Where a motor shaft leaves its aluminium bell into gear oil, a ring must hold the shaft seal. The shaft is 34.9 mm thick there and turns at 4,030 rpm. Taking the bell's front face as zero, the ring's seat is a 74 mm bore, 9 mm deep, that ends at a wall with a 47 mm hole. Its mouth tapers from 75 mm over the first 1.5 mm. A gear wheel passes 4 mm ahead, so the ring may stand out by 3 mm. The seal is a standard 35 x 52 x 7 mm and may not creep either way. Oil must not pass round the ring either, with the bell at up to 100 °C. The motor has one, and 3,000 motors are built a year.

Seat and outside must run true to each other, so the ring is turned from tube in free-cutting steel, with both in one chucking, and zinc-plated.

It is 74.1 mm across, knurled over a short length, and pressed in. At 100 °C the aluminium bore outgrows it by 9.4e-6 × 80 × 74 = 0.06 mm, so some grip remains. An O-ring of 2 mm cord in a 2.6 mm groove seals the outside and doesn't depend on that grip.

The seal's nest is 52 mm across and 7.3 mm deep, open to the rear. The seal goes in from behind and the bell's wall then shuts it in, with 0.3 mm for the scatter of its width. The front wall left is 1.7 mm thick with a 36.5 mm hole, 0.8 mm clear of the shaft all round. A raised lip stands 1.5 mm out, half of what the gear wheel allows.

The model, in build123d:

```python
"""Seal carrier.

z runs along the shaft, rearward into the bell. The bell's front face, zero in the brief, lies at z = -112 here.
"""

from build123d import *

LEAD_IN = 0.5  # chamfer of the ring's outer edges, measured radially
NOSE_Z = -112
CARRIER_D, CARRIER_L, CARRIER_TIGHT = 74, 9, 0.1
CARRIER_RING_Z = -106
CARRIER_LIP_D, CARRIER_LIP_H, CARRIER_BLEND, CARRIER_BORE = 43, 1.5, 4, 36.5
SEAL_D = 52
SEAL_DEPTH = 7.3
CARRIER_WALL = CARRIER_L - SEAL_DEPTH
FACE_GROOVE_W = 2.6
FACE_GROOVE_DEPTH = 1.55


def at(z):
    return Plane.XY.offset(z)


def rounded(corners):
    """A flat face through corners (x, y) or (x, y, radius)."""
    face = Face(Wire.make_polygon([c[:2] for c in corners]))
    for x, y, *radius in corners:
        if radius and radius[0]:
            face = face.fillet_2d(radius[0], [face.vertices().sort_by_distance((x, y, 0))[0]])
    return face if face.normal_at().Z > 0 else -face


def spin(corners, mode=Mode.ADD):
    """Revolves a half section, given as (radius, z) or (radius, z, fillet), into the piece in hand."""
    return revolve(Plane.XZ * rounded(corners), Axis.Z, mode=mode)


def draw_out(faces, z0, z1, taper=0, mode=Mode.ADD):
    """Extrudes faces from station z0 to z1, narrowing by the taper."""
    for face in faces.faces():
        face = at(z0) * (face if (face.normal_at().Z > 0) == (z1 > z0) else -face)
        extrude(face, amount=abs(z1 - z0), taper=taper, mode=mode)


def disc(d, centre=(0, 0)):
    return Face(Wire.make_circle(d / 2, Plane((*centre, 0))))


outer, lip, eye, nest, back = (CARRIER_D + CARRIER_TIGHT) / 2, CARRIER_LIP_D / 2, CARRIER_BORE / 2, SEAL_D / 2, NOSE_Z + CARRIER_L
with BuildPart() as carrier:
    spin([(eye, NOSE_Z - CARRIER_LIP_H), (lip, NOSE_Z - CARRIER_LIP_H), (lip + CARRIER_LIP_H, NOSE_Z, CARRIER_BLEND), (outer - LEAD_IN, NOSE_Z), (outer, NOSE_Z + LEAD_IN),
          (outer, back - 1), (outer - LEAD_IN, back), (nest + 0.3, back), (nest, back - 0.8), (nest, NOSE_Z + CARRIER_WALL), (eye, NOSE_Z + CARRIER_WALL)])
    draw_out(disc(CARRIER_D + 1) - disc(2 * (outer - FACE_GROOVE_DEPTH)), CARRIER_RING_Z - FACE_GROOVE_W / 2, CARRIER_RING_Z + FACE_GROOVE_W / 2, mode=Mode.SUBTRACT)

result = carrier.part
```
